In a battery curtain robot's gearbox, this gear takes the motor's speed down 4 to 1 and passes it to the next gear, quietly.
- It turns freely on a fixed steel pin of 2.5 mm, between case walls at y 12.4 and 21.7 (the datum for all y, in mm).
- Motor pinion: brass, 12 teeth, module 0.4, 20°, profile shift +0.3, at y 15.5 to 21.5; its axis is 12.0 away.
- Next gear: acetal, 48 teeth, module 0.5, shift −0.3, at y 12.8 to 16.3; its axis is 15.0 away. It also has to be driven 4 to 1.
- Free radius round the pin: 10.5.
- Motor: 8,500 rpm, at most 8.6 mN m. Both directions, greased, and sometimes driven backward by hand.
- Yearly need: 60,000.

The centre distances fix the teeth. Against the motor, (12 + 48) × 0.4 / 2 = 12.0 mm asks for a 48-tooth wheel. Toward the next gear, (12 + 48) × 0.5 / 2 = 15.0 mm asks for a 12-tooth pinion. The wheel gets a shift of −0.3 and the pinion +0.3, which balance their mates and strengthen the small pinion.

The wheel lies at y 18.3 to 21.3, 2 mm clear of the next gear's wheel. Its tip radius is 9.9 mm.

At the motor's peak the pinion passes 8.6 × 4 / 3 = 11.5 N. Over 3.5 mm of shared face that is about 11.5 / (3.5 × 0.5 × 0.3) = 22 MPa at the tooth root, within reach of PA6. PA6 also runs quietly on brass, and does not rub on its own kind at the acetal gear.

Moulding makes wheel and pinion in one piece. The bore is 2.65 mm at its middle and opens slightly toward both ends, for the core pins. A length of 8.9 leaves 0.4 mm of end play.

CAD program (build123d, mm):

```python
"""First gear, built about its pin's axis. z runs against the brief's y: z = -y."""

from math import acos, cos, degrees, pi, radians, sin, tan
from build123d import *

DRAFT = 1
PIN_DRAFT = 0.5
STAGES = ((0.4, 12, 48), (0.5, 12, 48), (0.6, 12, 50), (0.7, 12, 18))  # module, pinion, wheel: 100 to 1
SHIFT, BACKLASH = 0.3, 0.05
GEAR_Y = (12.6, 21.5)
FAR_ROW_Y = (18.3, 21.3)
PIN_D = 2.5
GEAR_BORE = 2.65
THRUST_D = 8.6
CUT = Mode.SUBTRACT
SIDES = (-1, 1)
SKETCH_PLANES = {"x": (Plane.YZ, 1), "y": (Plane.XZ, -1), "z": (Plane.XY, 1)}


def polar(radius, angle):
    return Vector(radius * cos(radians(angle)), radius * sin(radians(angle)))


def sided(side, pair):
    return side * pair[0], side * pair[1]


def disc(at, diameter):
    with BuildSketch() as sketch, Locations(at):
        Circle(diameter / 2)
    return sketch.sketch


def teeth(module, count, shift):
    """Involute teeth of 20 degrees, the first on +x."""
    pressure = radians(20)
    pitch_r = module * count / 2
    base_r, tip_r, root_r = pitch_r * cos(pressure), pitch_r + module * (1 + shift), pitch_r - module * (1.25 - shift)
    half = (module * (pi / 2 + 2 * shift * tan(pressure)) - BACKLASH) / (2 * pitch_r) + tan(pressure) - pressure
    start_r = max(base_r, root_r)
    radii = [start_r + (tip_r - start_r) * (k / 4) ** 1.5 for k in range(5)]
    flank = [(r, degrees(half - tan(acos(base_r / r)) + acos(base_r / r))) for r in radii]
    with BuildLine() as tooth:
        for side in SIDES:
            Spline([polar(r, side * angle) for r, angle in flank])
            if root_r < base_r:
                Line(polar(root_r, side * flank[0][1]), polar(base_r, side * flank[0][1]))
        CenterArc((0, 0), tip_r, -flank[-1][1], 2 * flank[-1][1])
        CenterArc((0, 0), root_r, flank[0][1], 360 / count - 2 * flank[0][1])
    with BuildSketch() as sketch:
        make_face([edge.rotate(Axis.Z, 360 * k / count) for k in range(count) for edge in tooth.edges()])
    return sketch.sketch


def pad(sketch, axis, start, end, draft=DRAFT, mode=Mode.ADD):
    """Extrudes a sketch along an axis. It has its size at start, and narrows by the draft toward end."""
    plane, way = SKETCH_PLANES[axis]
    rise = way * (end - start)
    for face in sketch.faces():
        prism = Solid.extrude(face, (0, 0, rise))
        if draft:
            walls = [wall for wall in prism.faces() if abs(wall.normal_at().Z) < 0.5]
            prism = prism.draft(walls, Plane((0, 0, 0), z_dir=(0, 0, rise)), draft)
        add(plane.offset(way * start).location * prism, mode=mode)


stage = 0
wheel_y = FAR_ROW_Y
pinion_y = (GEAR_Y[0], FAR_ROW_Y[0])
bore = GEAR_BORE
draft = PIN_DRAFT

(module, _, count), (next_module, next_count, _) = STAGES[stage : stage + 2]
with BuildPart() as gear:
    pad(teeth(module, count, -SHIFT), "z", *sided(-1, wheel_y), 0)
    pad(teeth(next_module, next_count, SHIFT), "z", *sided(-1, pinion_y), 0)
    pad(disc((0, 0), 2 * PIN_D - 0.2), "z", *sided(-1, GEAR_Y), 0)
    pad(disc((0, 0), THRUST_D), "z", -sum(wheel_y) / 2, -GEAR_Y[wheel_y > pinion_y], 0)
    for end in GEAR_Y:
        pad(disc((0, 0), bore), "z", -sum(GEAR_Y) / 2, -end, -draft, CUT)

result = gear.part
```
